This piece carries a pendulum cradle at the front of a lift carriage, three a year. Take x from the carriage's centreline and y from the column's way, forward negative. Two side trusses end above it in flat soles, 70 mm wide, centred on x = ±270 and running from y = −950 to −65, each with a row of eleven M12 screws at x = ±290. A front plate closes the rear at y = −50. The cradle's base is 380 mm wide and stands between the soles, centred on x = −45, from y = −985 to −110; it has six M16 threads at x = −145 and 55, y = −895, −555 and −215. A 40 mm lift screw passes upright at x = 140, y = −82. The cradle weighs 4.6 kN and its drive adds a tilting moment of 4 kN m. It must be aligned in place.

The cradle hangs between two rows of screws 580 mm apart, so I use one flat plate, laser cut from 30 mm S355. The tilting moment puts 4 / 0.68 = 5.9 kN on an end row of cradle screws, and weight adds 1.5 kN. Even if a strip only 300 mm wide carried that at mid-span, it would see 24 MPa. The thickness also gives full threads for the 22 truss screws, which come from above.

The plate is 670 mm wide and 945 mm long, and ends against the front plate. A slot 64 mm wide in its rear edge lets the lift screw pass with 12 mm on each side.

The cradle's M16 screws come from below through 17.5 mm holes, so it can be shifted forward, back and to the right until it is true; on the left its base already touches the sole. Two 16 mm dowels, 680 mm apart, are then reamed through floor and cradle together.

CAD program (CadQuery, mm):

```python
"""Floor."""

import cadquery as cq

PAD_T = 10
PLATE_T = 30
LIFT_X, LIFT_OUT = 140, 82  # the lift screw, from the column's middle and from the way
FRONT_T = 40
FLOOR_W, FLOOR_END, FLOOR_NOTCH = 670, -995, 64
TRUSS_X, FLANGE_T, FLANGE_W, FLANGE_BOLT, FLANGE_PITCH = 240, 15, 70, 50, 75
TRUSS_END = -950
PIVOT_X, PIVOT_Y = -45, -855
SOLE_SCREW_D = 12
CRADLE_SCREW_D = 17.5
CRADLE_DOWEL_D = 16

FRONT_FACE = -PAD_T - FRONT_T
FLANGE_X = TRUSS_X + FLANGE_W / 2 - 5
SOLE_Y = (FRONT_FACE - FLANGE_T + TRUSS_END) / 2
FLANGE_SCREWS = [(s * (TRUSS_X + FLANGE_BOLT), SOLE_Y + FLANGE_PITCH * k) for s in (-1, 1) for k in range(-5, 6)]
CRADLE_BOLTS = [(PIVOT_X + x, PIVOT_Y + y) for x in (-100, 100) for y in (-40, 300, 640)]
CRADLE_DOWELS = [(PIVOT_X, PIVOT_Y + y) for y in (-40, 640)]

edge, step = FLOOR_W / 2, FLANGE_X + FLANGE_W / 2
floor = (
    cq.Workplane("XY")
    .polyline([
        (-edge, FLOOR_END),
        (edge, FLOOR_END),
        (edge, FRONT_FACE - 60),
        (step, FRONT_FACE),
        (-step, FRONT_FACE),
        (-edge, FRONT_FACE - 60),
    ])
    .close()
    .extrude(PLATE_T)
    .edges("|Z").edges("<Y").fillet(10)
)

# the lift screw passes here
floor = (
    floor.faces(">Z").workplane(origin=(0, 0, PLATE_T))
    .pushPoints([(LIFT_X, FRONT_FACE)])
    .slot2D(2 * (LIFT_OUT + FRONT_FACE) + FLOOR_NOTCH, FLOOR_NOTCH, 90)
    .cutThruAll()
)

# threads are cut at the major diameter
floor = (
    floor.faces(">Z").workplane(origin=(0, 0, PLATE_T))
    .pushPoints(FLANGE_SCREWS).hole(SOLE_SCREW_D)
    .faces(">Z").workplane(origin=(0, 0, PLATE_T))
    .pushPoints(CRADLE_BOLTS).hole(CRADLE_SCREW_D)
    .faces(">Z").workplane(origin=(0, 0, PLATE_T))
    .pushPoints(CRADLE_DOWELS).hole(CRADLE_DOWEL_D)
)

result = floor
```
